Design the removable lid over the electronics and track motors at a wheelchair's tail, 600 a year; it keeps splashes off the electronics and carries no more than a leaning hand. Take the track motors' axis as datum, x rearward, z up, y from the chair's middle. The side plates' outer faces are at y ±170; their top edges run level at z −18 from x −199 to −154, rise at 24°, then follow a 46 mm radius round the axis as far as z 0 and drop straight to z −22. From x −198 to −65 they are cut 2 mm lower than this, and a 3 mm sponge seal lies in that gap. Threaded M5 tabs wait at y ±156: at x −169, 50 mm up the slope, and on the rear face at z −11. Brake levers 4 mm thick and 10 mm wide, at y ±46, reach radius 60 and swing from 33° to 57° above the rear horizontal. Two sensors look rearward at y ±18, z −11, each through a pair of 10 mm lenses 14 mm apart.

The side plates' edges give a profile that is constant across the chair, so a folded sheet fits it and needs no mould. I use 2 mm 5052 aluminium, which bends well and doesn't rust where the coating is scratched.

The sheet is 340 mm wide, flush with the outer faces. It has one shallow bend at the knee and one large roll of 46 mm inner radius at the rear. Six 5.5 mm holes meet the M5 tabs, and the front ones squeeze the 3 mm seal to 2 mm.

Each brake lever gets a slot 6 mm wide from 25° to 65°. At a radius of 46 mm the lever's half width takes up another 6° at each end of its swing, so it needs 27° to 63°. The slots lie in the roll, behind the sealed part. Two rounded windows, 26 × 12 mm, leave 1 mm round each pair of lenses.

The model, in FreeCAD:

```python
"""Tail hood. The lid of the bay; the track brakes' levers stand through its roll.

x runs rearward from its front edge and z up from its underside there, so the track motors' axis lies at x 199, z 18.
The sizes below are in the chair's own axes, where SPROCKET is that axis.
"""

import math
import FreeCAD as App
import Part
from FreeCAD import Vector


def polar(origin, radius, angle):
    return (origin[0] + radius * math.cos(math.radians(angle)), origin[1] + radius * math.sin(math.radians(angle)))


def heading(start, end):
    return math.degrees(math.atan2(end[1] - start[1], end[0] - start[0]))


class Frame:
    """A link's own axes in the side view."""

    def __init__(self, origin, angle):
        self.origin, self.angle = origin, angle

    def __call__(self, along, up):
        return polar(polar(self.origin, along, self.angle), up, self.angle + 90)


SIDE_Y, SIDE_T = 166, 4
DECK_Z, DECK_T = 118, 2
REAR_TAB = (703, SIDE_Y - 10)
HOOD_KNEE_X, HOOD_R = 718, 46
KNEE_R = 6
BAY_X = 674
HOOD_TAB_AT = 50
REAR_LIDAR_Y = 18
REAR_LIDAR_Z = 125
SPROCKET = (872, 136)
TRACK_LEVER_Y = 46
TRACK_LEVER_ANGLE = 45
LEVER_SWING = 24


def at(point, y):
    """A point of the side view, at y."""
    return Vector(point[0], y, point[1])


def line(start, end):
    return Part.LineSegment(start, end).toShape()


def arc(start, middle, end):
    return Part.Arc(start, middle, end).toShape()


def prism(edges, direction):
    """The face within edges, given in order round it, extruded."""
    return Part.Face(Part.Wire(edges)).extrude(direction)


HOOD_SLOPE = heading((HOOD_KNEE_X, DECK_Z), SPROCKET) + math.degrees(math.asin(HOOD_R / math.dist((HOOD_KNEE_X, DECK_Z), SPROCKET)))
HOOD_END = (SPROCKET[0] + HOOD_R, SPROCKET[1] - 22)
HOOD = Frame((HOOD_KNEE_X, DECK_Z), HOOD_SLOPE)  # along the hood's underside
HOOD_START = BAY_X - 1
LEVER_SLOT = (TRACK_LEVER_ANGLE - LEVER_SWING / 2 - 8, TRACK_LEVER_ANGLE + LEVER_SWING / 2 + 8)  # angles about the sprockets


def hood_points(up):
    """The hood's side view, this far above its underside."""
    outer = KNEE_R + DECK_T
    knee = (HOOD_KNEE_X - outer * math.tan(math.radians(HOOD_SLOPE / 2)), DECK_Z + outer)
    points = [(HOOD_START, DECK_Z + up)]
    points += [polar(knee, outer - up, a) for a in (-90, -90 + HOOD_SLOPE / 2, -90 + HOOD_SLOPE)]
    points += [polar(SPROCKET, HOOD_R + up, a) for a in (90 + HOOD_SLOPE, (90 + HOOD_SLOPE) / 2, 0)]
    points += [(HOOD_END[0] + up, HOOD_END[1])]
    return [at(p, -(SIDE_Y + SIDE_T)) for p in points]


def folded_hood():
    under, over = hood_points(0), hood_points(DECK_T)[::-1]
    edges = []
    for p, following in ((under, over), (over, under)):
        edges += [line(p[0], p[1]), arc(*p[1:4]), line(p[3], p[4]), arc(*p[4:7]), line(p[6], p[7]), line(p[7], following[0])]
    hood = prism(edges, Vector(0, 2 * (SIDE_Y + SIDE_T), 0))
    # the sheet's four corners
    corners = [e for e in hood.Edges if abs(e.Length - DECK_T) < 1e-4 and abs(abs(e.CenterOfMass.y) - SIDE_Y - SIDE_T) < 1e-4]
    return hood.makeFillet(3, corners)


def screw_hole(point, angle, y):
    """A hole through the sheet from a point on its underside, at an angle in the side view."""
    return Part.makeCylinder(5.5 / 2, DECK_T + 2, at(polar(point, -1, angle), y), at(polar((0, 0), 1, angle), 0))


def window(y):
    x, z, r = HOOD_END[0] - 1, REAR_LIDAR_Z, 6
    left, right = y - 7, y + 7
    return prism([
        line(Vector(x, left, z - r), Vector(x, right, z - r)),
        arc(Vector(x, right, z - r), Vector(x, right + r, z), Vector(x, right, z + r)),
        line(Vector(x, right, z + r), Vector(x, left, z + r)),
        arc(Vector(x, left, z + r), Vector(x, left - r, z), Vector(x, left, z - r)),
    ], Vector(DECK_T + 2, 0, 0))


def lever_slot(y):
    first, last = LEVER_SLOT
    inner, outer = [[at(polar(SPROCKET, r, a), y - 3) for a in (first, (first + last) / 2, last)] for r in (HOOD_R - 1, HOOD_R + 4)]
    return prism([arc(*inner), line(inner[2], outer[2]), arc(*outer[::-1]), line(outer[0], inner[0])], Vector(0, 6, 0))


screws = [
    ((REAR_TAB[0], DECK_Z), 90),
    (HOOD(HOOD_TAB_AT, 0), HOOD_SLOPE + 90),
    ((HOOD_END[0], REAR_LIDAR_Z), 0),
]
cuts = []
for s in (-1, 1):
    cuts += [screw_hole(point, angle, s * REAR_TAB[1]) for point, angle in screws]
    cuts += [window(s * REAR_LIDAR_Y), lever_slot(s * TRACK_LEVER_Y)]

result = folded_hood().cut(cuts).removeSplitter()
result = result.translated(Vector(-HOOD_START, 0, -DECK_Z))
Part.show(result)
```
